- Holds the outer ends of four cord spools, one above the other, in a robot forearm.
- Datum: the forearm's foot, z up along the column; depth y from the forearm's middle; mm.
- Spools: shafts along y at z 24, 48.5, 73 and 97.5. Bearing faces end at y 37.9. Each bearing turns on a peg with a 3 mm tail, to be pressed into this part.
- Cover: its inside is at y 40.5. Over the head of the bottom screw it has a pocket 6.4 wide, as far as y 41.
- Bottom: an M3 countersunk screw at z 7, in a seat at y 38.8.
- Top: a slot 8.4 wide, from z 115 to 118.3 and from y 37.6 to 40.4, with a second seat at y 38.8 just under it. The part swings in, top first, and must come out for repairs.
- Load: each cord pulls its spool upward with up to 192 N, 5.5 from the servo's horn; the bearing's middle is 8.4 from the horn.
- 400 a year, dry rooms.

There are 2.6 mm between bearings and cover, and the part needs air on both sides. That asks for thin metal: a 1.52 mm strip of stainless 304, standing 0.9 mm off the bearings and 0.18 mm off the cover.

With the horn as the other support, a peg takes 192 x 5.5 / 8.4 = 126 N. Four of them pull the strip up with about 500 N. The slot leaves 0.8 mm above its top end, so the bottom screw holds it all. Beside that countersunk hole an 8 mm wide strip keeps about 6.2 mm² of steel, which gives some 80 MPa in tension. The pegs' offset adds bending, which a load test must prove.

The strip runs from z 2.5 to 117.5, so 2.5 mm of it sits in the slot. One screw then frees all four spools.

The outline is laser-cut. The peg holes are drilled and reamed in a jig, because a press fit needs a truer hole than the laser leaves.

The part in CadQuery (millimetres):

```python
"""Spool holder, lying flat: y here is the brief's z, with the same zero. z here is the thickness, from the bearings' side (the brief's y 38.8) out to the cover's."""

import cadquery as cq

TOWER_Z = 115
ROW_PITCH = 24.5
TOP_ROW = 97.5
ROWS = [TOP_ROW - ROW_PITCH * k for k in range(4)]
HOLDER_W = 8
HOLDER_T = 1.52
HOLDER_SCREW_Z = 7
HOLDER_ENDS = (2.5, TOWER_Z + 2.5)
HOLDER_HOLE = 3.4
HOLDER_SINK = 5.2
PEG_TAIL = 3

low, high = HOLDER_ENDS
holder = (
    cq.Workplane("XY", origin=(0, low, 0))
    .box(HOLDER_W, high - low, HOLDER_T, centered=(True, False, False))
    .edges("|Z")
    .fillet(1)
    .faces(">Z")
    .workplane(origin=(0, 0, 0))
    .pushPoints([(0, z) for z in ROWS])
    .hole(PEG_TAIL)
    .pushPoints([(0, HOLDER_SCREW_Z)])
    .cskHole(HOLDER_HOLE, HOLDER_SINK, 90)
)

result = holder
```
